A replaceable fine-dust filter, 120 by 50 by 11 mm with 1.5 mm corners, sits in a plastic well that leaves a gap of about 2.15 mm all round. Fan suction of up to 3,300 Pa draws air up through the filter, and none may pass beside it. Design the seal for that gap. It is fixed to the filter and thrown away with it. It must also hold the 14 g filter in its well when the suction stops and the lid is opened, yet let the user pull it out by hand. Fine dust and some damp reach it. Need: 60,000 a year.

The gap varies a little with the draft of the well, and the user has to slide the seal in and out, so it should be soft. Closed-cell foam suits this: air can't pass through it, and it doesn't soak up damp.

I cut a ring from 3 mm sheet on a steel-rule die. Its window matches the filter, 120 by 50 mm, and its band is 3 mm wide. In the 2.15 mm gap the band is squeezed by 28%, which closes the joint and grips the filter by friction. The grip only has to carry 14 g, as suction pushes the filter further in.

The ring is glued round the filter's edge. Its outer corners have a radius of 4.5 mm, so the band keeps the same width round the bends.

The model, in CadQuery:

```python
"""Filter seal."""

import cadquery as cq

FILTER = (-124, -74, -60, 60)
FOAM_BAND = 3


def filter_outline(grow):
    x0, x1, y0, y1 = FILTER
    return (
        cq.Sketch()
        .push([((x0 + x1) / 2, (y0 + y1) / 2)])
        .rect(x1 - x0 + 2 * grow, y1 - y0 + 2 * grow)
        .reset()
        .vertices()
        .fillet(1.5 + grow)
    )


def foam_cut(thick, outer, inner):
    body = cq.Workplane("XY").placeSketch(outer).extrude(thick)
    opening = cq.Workplane("XY").workplane(offset=-1).placeSketch(inner).extrude(thick + 2)
    return body.cut(opening)


result = foam_cut(FOAM_BAND, filter_outline(FOAM_BAND), filter_outline(0))
```
